We need a contact that carries cable-shield currents from a backplane to a steel mounting rail, inside an indoor controller at 0 to 55 °C.

Take the centre of the backplane's 2.2 mm hole, at the board's underside, as the datum. The board is 1.6 mm thick and the contact is soldered into that hole. The rail's flat face lies 4.2 mm below the underside. Whichever rail is used, there is flange to touch between 19.8 and 22.5 mm from the hole. On the way down the contact passes a window 6.4 mm wide, from 7 to 24.1 mm from the hole.

The controller is pressed onto the rail and then slides up to 2.5 mm along the contact's length. Aim for 2 to 5 N on the rail. Quantity: 10,000 a year.

A leaf stamped from 0.4 mm phosphor bronze does this in one piece: it springs, conducts and solders. Tin plating helps the joint and the contact.

A tab 1.6 mm wide goes up through the hole. From it a 6 mm flat foot lies against the board. The tab stands 0.5 mm off the middle of the hole, away from the heel, where the hole has room for it and the foot lies flat. In the middle, the tab's bend would run 0.2 mm into the hole's lower rim. For soldering, the tab is pushed back until it meets the hole's wall, only 0.05 mm further. The leaf levers on the foot's end, so the solder holds a pull of up to 3 × 13.7 / 7.4 = 6 N. The leaf then slopes down at 20° for 13.6 mm and ends in a rounded heel, 21.1 mm from the tab. With the tab off the middle, that is 20.6 mm from the hole's centre, still on the flange.

Free, the heel hangs 5.2 mm below the board, so the rail lifts it by 1 mm. At 5 mm wide and about 14 mm long, that gives 2 to 3 N, since the foot bows a little too. The root stress is at most 3 × 14 / 0.133 = 315 MPa, which hard-rolled strip can take.

The end turns up at 30°, so the heel slides on the rail and not a cut edge. All bends have a 1.2 mm inside radius, three times the thickness. A 1.5 mm hole in the foot locates the strip in the die.

The model, in FreeCAD:

```python
"""Earth spring. Solder tab, foot under the backplane, and a leaf that stands free until the rail presses its heel up by 1 mm, with 2 to 3 N."""

import math

import FreeCAD as App
import Part
from FreeCAD import Vector

BOTH = (1, -1)
EARTH_T, EARTH_W, EARTH_R = 0.4, 5, 1.2
EARTH_TAB = 1.6
EARTH_SETBACK = 0.5  # of the tab from the hole's centre, so that its bend clears the hole's lower rim
EARTH_HOLE = 1.5
EARTH_FLATS, EARTH_BENDS = (1.6, 6, 13.6, 1.8), (90, -20, 50)


def polar(length, angle):
    angle = math.radians(angle)
    return Vector(length * math.cos(angle), 0, length * math.sin(angle))


def chord(angle, heading):
    return polar(2 * mid * math.sin(math.radians(abs(angle) / 2)), heading + angle / 2)


mid = EARTH_R + EARTH_T / 2
top = EARTH_R + EARTH_FLATS[0]

heading = -90
start = Vector(0, 0, top)
end = start + polar(EARTH_FLATS[0], heading)
path = [Part.LineSegment(start, end).toShape()]
for angle, length in zip(EARTH_BENDS, EARTH_FLATS[1:]):
    start, halfway = end, end + chord(angle / 2, heading)
    end = start + chord(angle, heading)
    path.append(Part.Arc(start, halfway, end).toShape())
    heading += angle
    start, end = end, end + polar(length, heading)
    path.append(Part.LineSegment(start, end).toShape())

x, y = EARTH_T / 2, EARTH_W / 2
profile = Part.makePolygon(
    [Vector(-x, -y, top), Vector(x, -y, top), Vector(x, y, top), Vector(-x, y, top), Vector(-x, -y, top)]
)
leaf = Part.Wire(path).makePipeShell([profile], True, False)
for way in BOTH:
    y0 = min(way * EARTH_TAB / 2, way * EARTH_W)
    leaf = leaf.cut(Part.makeBox(mid + 1, EARTH_W - EARTH_TAB / 2, 6, Vector(-1, y0, -1)))
leaf = leaf.cut(Part.makeCylinder(EARTH_HOLE / 2, 2, Vector(mid + EARTH_FLATS[1] / 2, 0, -1)))
leaf = leaf.removeSplitter()

result = leaf.translated(Vector(-EARTH_SETBACK, 0, 0))  # the origin is the hole's centre, at the board's underside
Part.show(result)
```
